At the rear end of the cassette's channel we need a block that feeds nitrogen to the cassette and senses that it is home. Datum: deck top, middle of the channel, at the rear panel; seen from the front, x runs right, y to the rear, z up.

The channel is 112 wide; the valve block ends at y -25. Two M4 screws come up through the deck at x -27 and 27, y -11. Facing the cassette, at z 5.5: a gas nozzle with an M5 stud at x 46 and an M5 switch, 12 long, at x 35. Their seats lie at y -23. Through the panel, at z 19: gas inlet at x -28, relief outlet at x 18, both M5.

The gas passes a regulator (ports 8 apart), a proportional valve (ports 14 apart) and a cartridge check valve 4 x 7; then a cartridge relief valve 4 x 7 and an M5 pressure sensor see the cassette's pressure. Regulator and valve seal on a flat face, each under two M3 screws: the regulator's are 20 apart, in line with its inlet at the rear; the valve's are 14 apart, 10.5 behind its ports. Inlet 8 bar, cassette 2 bar. Inserting a cassette pushes with 30 N. 80 a year.

Drilled ways in one block replace loose tubes and their joints. The block is 111.8 x 23 x 30, milled from 6061-T6, with regulator, valve and sensor on its flat top.

Two galleries run in from the ends at z 19, each 50 deep, and stop short of each other in the middle. The left one joins regulator and valve. The right one joins valve, relief valve and sensor. Short risers of 2.5 lead up to the units, and the sensor's riser runs on down to the nozzle. Screws plug both ends.

The check valve is pressed in under the proportional valve's outlet, upstream of relief valve and sensor, so both see the cassette's side. The switch's lead leaves through a notch 10 wide and 10 deep in the rear. Two M4 threads in the underside hold the block against the 30 N push.

The part in build123d (millimetres):

```python
"""Dock. Ends the cassette slot. Gas runs from the rear through regulator, valve and check valve, past relief valve and sensor, to the nozzle. Origin: on the deck, in the middle of the channel, 80 in front of the rear panel; y runs to the rear"""

import math
from build123d import *

DECK_Z = 52
REAR_Y = 80
BAY_X = 56
PORT_Z = 57.5
NOTCH_R = 4.5
DOCK_Y, DOCK_H = 57, 30  # it carries no liquid
DOCK_TIES = [(-27, 69), (27, 69)]
GALLERY_Y, GALLERY_Z, GALLERY_L, GAS_D = 63.5, 71, 50, 2.5
REGULATOR_X, REGULATOR_IN_Y, REGULATOR_SCREWS = -28, 71.5, 20
GAS_VALVE_PORTS, GAS_VALVE_SCREW_Y = 14, 74
GAS_OUT_X = 46
GAS_THREAD = 6.5
RELIEF_X, RELIEF_Y, GAS_CHECK_Z = 18, 66.5, 74  # the check valve lies under the gas valve's outlet; relief valve and sensor are on the cassette's side of it
CHECK_D = 4
SWITCH_X = 35
SWITCH_NOTCH = 10
GAS_SCREWS = [(REGULATOR_X + s * REGULATOR_SCREWS / 2, REGULATOR_IN_Y) for s in (-1, 1)] + [(s * GAS_VALVE_PORTS / 2, GAS_VALVE_SCREW_Y) for s in (-1, 1)]
GAS_RISERS = [(REGULATOR_X, REGULATOR_IN_Y), (REGULATOR_X, GALLERY_Y), (-GAS_VALVE_PORTS / 2, GALLERY_Y), (GAS_VALVE_PORTS / 2, GALLERY_Y)]
PITCH = {2: 0.4, 2.5: 0.45, 3: 0.5, 4: 0.7, 5: 0.8, 6: 1}
UP, DOWN, LEFT, RIGHT, FORE, AFT = (0, 0, 1), (0, 0, -1), (-1, 0, 0), (1, 0, 0), (0, -1, 0), (0, 1, 0)
GAS_PORTS = [((REGULATOR_X, REAR_Y, GALLERY_Z - DECK_Z), AFT, REAR_Y - REGULATOR_IN_Y + 0.5),  # M5: inlet, two galleries, sensor, nozzle
             ((0.1 - BAY_X, GALLERY_Y, GALLERY_Z - DECK_Z), LEFT, GALLERY_L), ((BAY_X - 0.1, GALLERY_Y, GALLERY_Z - DECK_Z), RIGHT, GALLERY_L),
             ((GAS_OUT_X, GALLERY_Y, DOCK_H), UP, GAS_THREAD + 1.5), ((GAS_OUT_X, DOCK_Y, PORT_Z - DECK_Z), FORE, GAS_THREAD + 1.5)]
BELOW = (Align.CENTER, Align.CENTER, Align.MAX)


def facing(point, way):
    """A place whose z axis points along way."""
    return Plane(origin=point, z_dir=way).location


def at_z(points, z):
    return [(x, y, z) for x, y, *_ in points]


def span(x0, x1, y0, y1, radius=0, mode=Mode.ADD):
    """A rectangle between its edges, in the open sketch."""
    with Locations(((x0 + x1) / 2, (y0 + y1) / 2)):
        if radius:
            RectangleRounded(abs(x1 - x0), abs(y1 - y0), radius, mode=mode)
        else:
            Rectangle(abs(x1 - x0), abs(y1 - y0), mode=mode)


def bore(mouths, way, d, depth, mouth=0, angle=90):
    """Holes from a face that looks along way; mouth is the diameter of a countersink or lead-in."""
    with Locations(*[facing(p, way) for p in mouths]):
        Cylinder(d / 2, depth, align=BELOW, mode=Mode.SUBTRACT)
        if mouth:
            Cone(d / 2, mouth / 2, (mouth - d) / 2 / math.tan(math.radians(angle / 2)), align=BELOW, mode=Mode.SUBTRACT)


def tapped(mouths, way, d, depth):
    """Blind threads; the core hole runs two pitches deeper."""
    bore(mouths, way, d, depth)
    bore(mouths, way, d - PITCH[d], depth + 2 * PITCH[d])


half, gallery, port = BAY_X - 0.1, GALLERY_Z - DECK_Z, PORT_Z - DECK_Z
vent = [(RELIEF_X, REAR_Y, gallery)]
with BuildPart() as dock:
    with BuildSketch():
        span(-half, half, DOCK_Y, REAR_Y)
        with Locations((SWITCH_X, REAR_Y)):
            RectangleRounded(SWITCH_NOTCH, 2 * SWITCH_NOTCH, NOTCH_R, mode=Mode.SUBTRACT)
    extrude(amount=DOCK_H)
    bore([(SWITCH_X, DOCK_Y, port)], FORE, 5, REAR_Y - DOCK_Y)
    tapped(at_z(DOCK_TIES, 0), DOWN, 4, 11.2)
    tapped(at_z(GAS_SCREWS, DOCK_H), UP, 3, 6)
    for mouth, way, depth in GAS_PORTS:
        bore([mouth], way, 5, GAS_THREAD)
        bore([mouth], way, 5 - PITCH[5], depth)
    bore(at_z(GAS_RISERS, DOCK_H), UP, GAS_D, DOCK_H - gallery + 0.5)
    bore(at_z(GAS_RISERS[-1:], DOCK_H), UP, CHECK_D, DECK_Z + DOCK_H - GAS_CHECK_Z)
    bore([(GAS_OUT_X, GALLERY_Y, DOCK_H)], UP, GAS_D, DOCK_H - port + 0.5)
    tapped(vent, AFT, 5, 5.5)
    bore(vent, AFT, CHECK_D, REAR_Y - RELIEF_Y)
    bore(vent, AFT, GAS_D, REAR_Y - GALLERY_Y)

result = dock.part
```
